- Joins a boom's spray pipe to a hanging post, and lets the pipe be reset in height with a spanner.
- Post: 40 x 40 mm slotted aluminium, not to be drilled. Datum: its front face, on the post's middle line.
- Pipe: 25 mm across, level, square to the travel. Its centre lies 31 mm ahead of the datum.
- The pipe may not be pierced, and must not turn once it is set.
- Loads: 71 N down before the pipe's stays are tight; up to 270 N along the travel if the pipe snags off its middle.
- Wet with fertiliser.
- 240 a year.

Neither neighbour may be drilled, so both are gripped by U-bolts and this part is the angle between them. It is 3 mm DX51D sheet with one fold, 76 mm wide. The upright leg is 56 mm high and lies on the post; the level leg is 58 mm long and rests on top of the pipe.

On the upright, 9 mm holes at ±24 mm and 34 mm up take an M8 U-bolt round the post. On the level leg, 6.6 mm holes lie 15.5 mm before and behind the pipe's centre. The inner one is 15.5 mm from the post, so its nut clears the bend.

The 71 N barely load the fold, at 19 MPa. A 270 N snag acts 46.5 mm below the upper bolt and gives 144 MPa between the holes. In soft sheet that leaves little reserve.

The sheet comes galvanised, so nothing follows the fold.

The part in FreeCAD (millimetres):

```python
"""Bar clamp."""

import math

import FreeCAD as App
import Part
from FreeCAD import Vector

SHEET = 3
CLEAR = {3: 3.4, 4: 4.5, 6: 6.6, 8: 9, 10: 11}
POST_W = 40
U_BOLT_LEG = POST_W / 2 + 4
PIPE_D = 25
CLAMP_W, CLAMP_H, CLAMP_REACH, CLAMP_U_BOLT = 76, 56, 58, 34
BAR_Y = -51
X, Y, Z = Vector(1, 0, 0), Vector(0, 1, 0), Vector(0, 0, 1)


def folded(reach, height, t, x):
    """Section of a folded sheet, with its outer corner at y = z = 0."""
    r = 2 * t  # outside bend radius; the inside one is t

    def point(y, z):
        return Vector(x, y, z)

    def bend(radius):
        d = radius * math.sqrt(0.5)
        return point(-r + d, r - d)

    edges = [
        Part.LineSegment(point(-reach, 0), point(-r, 0)),
        Part.Arc(point(-r, 0), bend(r), point(0, r)),
        Part.LineSegment(point(0, r), point(0, height)),
        Part.LineSegment(point(0, height), point(-t, height)),
        Part.LineSegment(point(-t, height), point(-t, r)),
        Part.Arc(point(-t, r), bend(t), point(-r, t)),
        Part.LineSegment(point(-r, t), point(-reach, t)),
        Part.LineSegment(point(-reach, t), point(-reach, 0)),
    ]
    return Part.Face(Part.Wire([e.toShape() for e in edges]))


clamp = folded(CLAMP_REACH, CLAMP_H, SHEET, -CLAMP_W / 2).extrude(X * CLAMP_W)

holes = []
for s in (1, -1):
    holes.append(Part.makeCylinder(CLEAR[8] / 2, SHEET + 2, Vector(s * U_BOLT_LEG, -SHEET - 1, CLAMP_U_BOLT), Y))
    holes.append(Part.makeCylinder(CLEAR[6] / 2, SHEET + 2, Vector(0, BAR_Y + POST_W / 2 + s * (PIPE_D / 2 + 3), -1), Z))

result = clamp.cut(holes)
Part.show(result)
```
